A glass measuring barrel, 18 mm outside and 14.6 mm bore, turns to work the valve above it, and this part on its upper end must pass that turn on. The barrel itself is driven through a like slot at its lower end, also 0.5 mm off the axis. It drives a PTFE rotor by a tongue 16 mm wide and 3.2 mm high that lies 0.5 mm off the axis and stands 3 mm above the glass; the rotor's 14.66 mm plug, and at assembly a piston with lips of the same size, go down through the part into the glass. The barrel's end must also run true in a fixed tube of 24.2 mm bore, with 110 N along the axis and at most 0.9 N m of torque, in a room that stays dry unless a seal leaks; 300 are needed a year.

Glass can't be slotted safely, so a metal end is bonded to it. I turn it from stainless steel 303 and mill the slot afterwards.

A cup of 18.1 mm holds 8 mm of the glass. That gives 450 mm² of bond; 0.9 N m at 9 mm radius is 100 N, or 0.22 MPa. The outside is 24.1 mm over a length of 14 mm, so the part is also the barrel's upper bearing in the fixed tube, with 0.05 mm a side.

Between glass and rotor lies a 3 mm web, which carries the 110 N. Its bore is 14.6 mm, flush with the glass, and a cone from 16 mm leads into it. PTFE lips going down therefore meet no edge that could cut them.

The cross slot is 16.2 mm wide, 3 mm deep and 0.5 mm off centre like the tongue, so the rotor fits only one way round. That alone doesn't keep its groove from ending up opposite its port: the part must also be bonded with this slot in line with the one at the barrel's lower end, both off centre to the same side.

The model, in OpenSCAD:

```openscad
// Ferrule, drawn upside down: z = 0 is its slotted upper end, and the cup for the glass opens at z = 14.

$fn = 96;
eps = 0.01;

TONGUE_W = 16;
KEYING = 0.5;
BORE = 14.6;
GLASS_D = 18;
FERRULE_D = 24.1;
FERRULE_MOUTH = 16;
FERRULE_L = 14;
LUG_H = 3;
WEB = 3;
SLOT_W = TONGUE_W + 0.2;
CHAMFER = 0.4;

cup = GLASS_D + 0.1;

// Revolves an outline of (diameter, z) about the z axis.
module turned(points) {
    rotate_extrude()
        polygon([for (p = points) [p[0] / 2, p[1]]]);
}

difference() {
    turned([
        [FERRULE_MOUTH, 0],
        [FERRULE_D - 2 * CHAMFER, 0],
        [FERRULE_D, CHAMFER],
        [FERRULE_D, FERRULE_L - CHAMFER],
        [FERRULE_D - 2 * CHAMFER, FERRULE_L],
        [cup + 2 * CHAMFER, FERRULE_L],
        [cup, FERRULE_L - CHAMFER],
        [cup, LUG_H + WEB],
        [BORE, LUG_H + WEB],
        [BORE, LUG_H + 2],
        [FERRULE_MOUTH, LUG_H]  // a cone leads into the bore
    ]);

    // cross slot
    translate([KEYING - SLOT_W / 2, -FERRULE_D / 2 - eps, -eps])
        cube([SLOT_W, FERRULE_D + 2 * eps, LUG_H + eps]);
}
```
